- Supports one corner of a tilting tray at rest and softens its landing, hundreds of times a shift.
- Sits on a plastic roof 3 mm thick with a 6 mm hole. The hole's centre on the roof's top face is the datum.
- The tray lands with a hollow round foot, 14 mm outside and 10.3 inside, on the hole's axis. Its face must rest 5 mm above the roof.
- Load: tray and parcel weigh 59 N, about 15 N a pad, or 30 N with the parcel off centre.
- Free room on the roof: 15 mm round the axis, and 28 mm toward the robot's near end.
- Worn pads are replaced on site, without tools or glue.
- Yearly need: 12,000.

Natural rubber suits repeated soft landings, and a simple compression mould suits 12,000 a year.

The buffer is 17 mm across and 5 high. Its top edge is rounded by 1 mm, which leaves a flat of 15 mm, so the 14 mm foot lands wholly on it. At 30 N the foot's ring of 71 mm² presses with 0.4 MPa, low enough for the rubber to keep its height.

A 6 mm stem passes through the roof and ends in a barb of 7.2 mm, 3 mm down, just under the plastic. Its tip tapers to 4 mm, so it pushes in by hand and pulls out again. A base 1.5 mm thick spreads round the buffer and runs out to a rounded point 26 mm from the axis.

The model, in FreeCAD:

```python
"""Tray pad."""

from math import acos, cos, degrees, radians, sin
import FreeCAD as App
import Part
from FreeCAD import Vector


def polar(radius, angle):
    return radius * cos(radians(angle)), radius * sin(radians(angle))


WALL = 3
PAD_R = 13
PAD_TIP = 23
PAD_TIP_R = 3
PAD_T = 1.5
PAD_H, PAD_BUFFER_D, PAD_STEM_D = 5, 17, 6


def lever_outline(r1, length, r2):
    """Two circles on X and their tangents."""
    angle = degrees(acos((r1 - r2) / length))
    (x1, y1), (x2, y2) = polar(r1, angle), polar(r2, angle)
    a, b = Vector(x1, y1, 0), Vector(x1, -y1, 0)
    c, d = Vector(length + x2, -y2, 0), Vector(length + x2, y2, 0)
    edges = [
        Part.Arc(a, Vector(-r1, 0, 0), b).toShape(),
        Part.LineSegment(b, c).toShape(),
        Part.Arc(c, Vector(length + r2, 0, 0), d).toShape(),
        Part.LineSegment(d, a).toShape(),
    ]
    return Part.Face(Part.Wire(edges))


pad = lever_outline(PAD_R, PAD_TIP, PAD_TIP_R).extrude(Vector(0, 0, PAD_T))
pad = pad.fuse(Part.makeCylinder(PAD_BUFFER_D / 2, PAD_H)).removeSplitter()
top_edges = [e for e in pad.Edges if e.CenterOfMass.z > PAD_H - 0.01]
pad = pad.makeFillet(1, top_edges)

# barbed stem
stem = Part.makeCylinder(PAD_STEM_D / 2, WALL, Vector(0, 0, -WALL))
barb = Part.makeCylinder((PAD_STEM_D + 1.2) / 2, 0.5, Vector(0, 0, -WALL - 0.5))
tip = Part.makeCone((PAD_STEM_D - 2) / 2, (PAD_STEM_D + 1.2) / 2, 2.5, Vector(0, 0, -WALL - 3))
pad = pad.multiFuse([stem, barb, tip]).removeSplitter()

result = pad
Part.show(result)
```
